- Job: close the outer side of an exoskeleton's upper thigh over a motor and a circuit board, and keep fingers and clothes out. It takes knocks but no drive force.
- Datum: the hip axis, and the outer face of the hood that covers the hip gear.
- The hood ends 42 mm below the axis, where it is 86 mm wide. The two should look like one casing.
- A frame plate lies 50 mm in from the outer face. It has tapped M3 holes in its edges: at ±32 mm, 162 mm down, and at ±36.4 mm, 47.4 mm down, the latter tilted 10.5° downward.
- A lower cover, 71.2 mm wide with its face 2.4 mm in, telescopes inside. Its top edge travels from 145 to 265 mm below the hip. At the shortest setting its sides are straight down to 270 mm. Slots in its sides, 10 mm wide and 23 mm deep from that edge, let fastenings pass.
- Flat lids close the wearer's side, 68 mm in.
- 60 a year, with no money for a mould.

With no mould to pay for, a curved shell with bosses inside is best printed, in PA12. The wall is 1.8 mm, which leaves 0.6 mm all round the lower cover as it slides.

The outline flares to meet the hood, with a 0.4 mm seam between them, and narrows to 76 mm along the thigh. The outer edges are rounded 8 mm.

The cover ends 275 mm below the hip. At the longest setting it still overlaps the lower cover by 10 mm. At the shortest it stops 5 mm past where the lower cover begins to widen, which takes less than 0.1 mm of the gap.

The lower bosses stand 148 mm below the hip, so that the 10 mm overlap can hide the lower cover's slots. Bosses at 162 mm need slots 23 mm deep, and at the longest setting 13 mm of each would stand open, enough for cloth or a small fingertip. The frame's designer is asked to move the two lower edge holes up 14 mm, from 162 to 148 mm, and the lower cover's designer to cut the slots only 9 mm deep: the bosses still clear them by 1.5 mm at the shortest setting, and at the longest the overlap hides them with 1 mm to spare. Both changes must be settled before the cover is printed, because its lower screws don't meet holes at 162 mm.

Four bosses reach in to the frame's edge and take countersunk M3 screws. They are 9 mm across, so the lower pair passes along the 10 mm slots. The side toward the wearer and the lower end are open, so the cover lifts straight off, except at the shortest settings, where the lower bosses lie in the slots.

The part in CadQuery (millimetres):

```python
"""Upper cover."""

import math
import cadquery as cq

CLEAR = {3: 3.4, 4: 4.5, 5: 5.5, 6: 6.6}
FRAME_Z = (-53, -47)
PRONG_BOTTOM = -66
FRAME_END_R = 47
FRAME_HALF = 32
CASING_R = 52
CASING_HALF = 38
CASING_WALL = 1.8
CASING_EDGE = 8
FLARE_R = 260
HOOD_END = -42
SEAM = 0.4
UPPER_COVER_LONG = 275
UPPER_LID_TOP = PRONG_BOTTOM - 2.2
FLARE_SCREW_ANGLE = -10.5
UPPER_SCREW_Y = -148  # so high that the lower cover's slots for these bosses stay under the overlap
UP = (0, 0, 1)


def polar(radius, degrees):
    return radius * math.cos(math.radians(degrees)), radius * math.sin(math.radians(degrees))


def flare_centre(radius, half):
    return cq.Vector(half + FLARE_R, -math.sqrt((radius + FLARE_R) ** 2 - (half + FLARE_R) ** 2))


def dog_bone(radius, half, long, z):
    """A link's outline: round about the joint, flowing into straight sides that run to y = -long."""
    centre = flare_centre(radius, half)
    touch = centre.normalized() * radius
    return (
        cq.Workplane("XY", origin=(0, 0, z))
        .moveTo(half, -long)
        .lineTo(half, centre.y)
        .tangentArcPoint((touch.x, touch.y), relative=False)
        .threePointArc((0, radius), (-touch.x, touch.y))
        .tangentArcPoint((-half, centre.y), relative=False)
        .lineTo(-half, -long)
        .close()
    )


FRAME_MIDDLE = sum(FRAME_Z) / 2


def cover_screws(half, y, z):
    """(point on the frame's edge, way out, distance to the cover's outside) of four screws: two in the flares, two in the sides."""
    out = cq.Vector(*polar(1, FLARE_SCREW_ANGLE))
    flare = flare_centre(FRAME_END_R, FRAME_HALF) - out * (FLARE_R - 0.04)  # the boss's flat foot bridges the hollow edge
    thick = (flare_centre(CASING_R, half) - flare).Length - FLARE_R
    return ([((s * flare.x, flare.y, FRAME_MIDDLE), (s * out.x, out.y, 0), thick) for s in (-1, 1)]
            + [((s * FRAME_HALF, y, z), (s, 0, 0), half - FRAME_HALF) for s in (-1, 1)])


UPPER_COVER_SCREWS = cover_screws(CASING_HALF, UPPER_SCREW_Y, FRAME_MIDDLE)


def tub(half, long, top, bottom, grow):
    """The casing's body, grown by that much, open toward mid-thigh."""
    return (
        dog_bone(CASING_R + grow, half + grow, long - grow, bottom + grow)
        .extrude(top - bottom)
        .faces(">Z")
        .edges("not <Y")
        .fillet(CASING_EDGE + grow - (CASING_HALF - half))
    )


def screw_hole(thick, bore_r, head_r):
    """A 90 degree countersunk hole up from the origin, its head flush at z = thick and free above."""
    return (
        cq.Workplane("XZ")
        .polyline([
            (0, 0),
            (bore_r, 0),
            (bore_r, thick - head_r + bore_r),
            (head_r, thick),
            (head_r, 2 * thick),
            (0, 2 * thick),
        ])
        .close()
        .revolve(360, (0, 0, 0), (0, 1, 0))
    )


UPPER_CASING = (CASING_HALF, UPPER_COVER_LONG, 0, UPPER_LID_TOP)

# the hood's side of the seam is cut away
hood_side = (
    cq.Workplane("XY")
    .box(200, 200, 200, centered=(True, False, True))
    .translate((0, HOOD_END - SEAM / 2, 0))
)
piece = tub(*UPPER_CASING, 0).cut(tub(*UPPER_CASING, -CASING_WALL)).cut(hood_side)

for point, out, thick in UPPER_COVER_SCREWS:
    seat = cq.Plane(origin=point, xDir=UP, normal=out)
    boss = cq.Workplane(seat).circle(4.5).extrude(thick - 1)
    hole = screw_hole(thick, CLEAR[3] / 2, 3.4).val().moved(seat.location)
    piece = piece.union(boss).cut(cq.Workplane(obj=hole))

result = piece
```
